- Closes a cast connection box at the foot of a foundry robot, and carries every plug that comes from the control cabinet.
- Datum: centre of the box's opening, x across, y up. The rim measures about 154.7 × 139.7 mm outside and has M5 threads at (±68, ±60).
- A 3 mm foam gasket lies in a rebate 2 mm deep, which reaches to x = ±75 and y = ±67.5.
- Motor connector, 400 V: body 33 × 80 mm through the lid, flange 43 × 113 mm, four M4 screws at ±16 and ±51.5 from its centre.
- Data socket: M20 foot with a 24 mm locknut; its plug leaves sideways, toward +x.
- Air union: M14 thread, 17 mm hexagon.
- Splashes, sand, and plugs pulled by hand.
- 60 a year.

Everything here is a hole in a flat plate, so a laser-cut blank of 3 mm S235 does the job, tumbled and powder-coated. At 154 × 138 mm with 9 mm corners it covers the rebate and stays just inside the box's rim. It lands on metal and squeezes the foam from 3 mm to 2.

The tall motor connector takes the left side: a 35 × 82 mm window centred at (-32, -4). Its M4 screws thread into the lid, with four turns in 3 mm.

The lid carries 400 V, and its powder coat insulates it from the earthed box, so plain screws would give it no sure earth. The four M5 lid screws therefore have toothed contact washers, which bite through the coat and join the lid to the box. These screws go in without thread locker, and the box's designer is asked to keep their threads free of paint, since either could insulate them. The washers earth the lid only while it is screwed down, so the motor plug is pulled before the lid comes off.

The two small fittings share the right side. The data socket sits at (36, -22) in a 20.5 mm hole, so its plug leaves over the near edge without crossing anything. The air union sits 52 mm above it in a 14.5 mm hole, which leaves room for a spanner on both nuts.

The part in CadQuery (millimetres):

```python
"""Connector lid."""

import cadquery as cq

CLEAR = {3: 3.4, 4: 4.5, 5: 5.5, 6: 6.6, 8: 9, 10: 11, 12: 13.5, 16: 17.5, 20: 22}
O = (0, 0)


def corners(a, b, centre=O):
    return [(centre[0] + p * a, centre[1] + q * b) for p, q in ((-1, -1), (1, -1), (1, 1), (-1, 1))]


LID_T = 3
LID_SCREWS = corners(68, 60)  # with toothed contact washers, which earth the lid
LID_OUTLINE = (2 * 77, 2 * 69)
POWER_PLUG, DATA_PLUG, AIR_INLET = (-32, -4), (36, -22), (36, 30)  # on the connector lid
POWER_WINDOW, POWER_SCREWS = (35, 82), corners(16, 51.5, POWER_PLUG)  # housing size 16B

power_window = (
    cq.Workplane("XY")
    .box(*POWER_WINDOW, LID_T, centered=(True, True, False))
    .edges("|Z").fillet(3)
    .translate((*POWER_PLUG, 0))
)

lid = (
    cq.Workplane("XY")
    .box(*LID_OUTLINE, LID_T, centered=(True, True, False))
    .edges("|Z").fillet(9)
    .faces(">Z").workplane(origin=(0, 0, 0))
    .pushPoints(LID_SCREWS).hole(CLEAR[5])
    .pushPoints([DATA_PLUG]).hole(20.5)
    .pushPoints([AIR_INLET]).hole(14.5)
    .pushPoints(POWER_SCREWS).hole(4)
    .cut(power_window)
)

result = lid
```
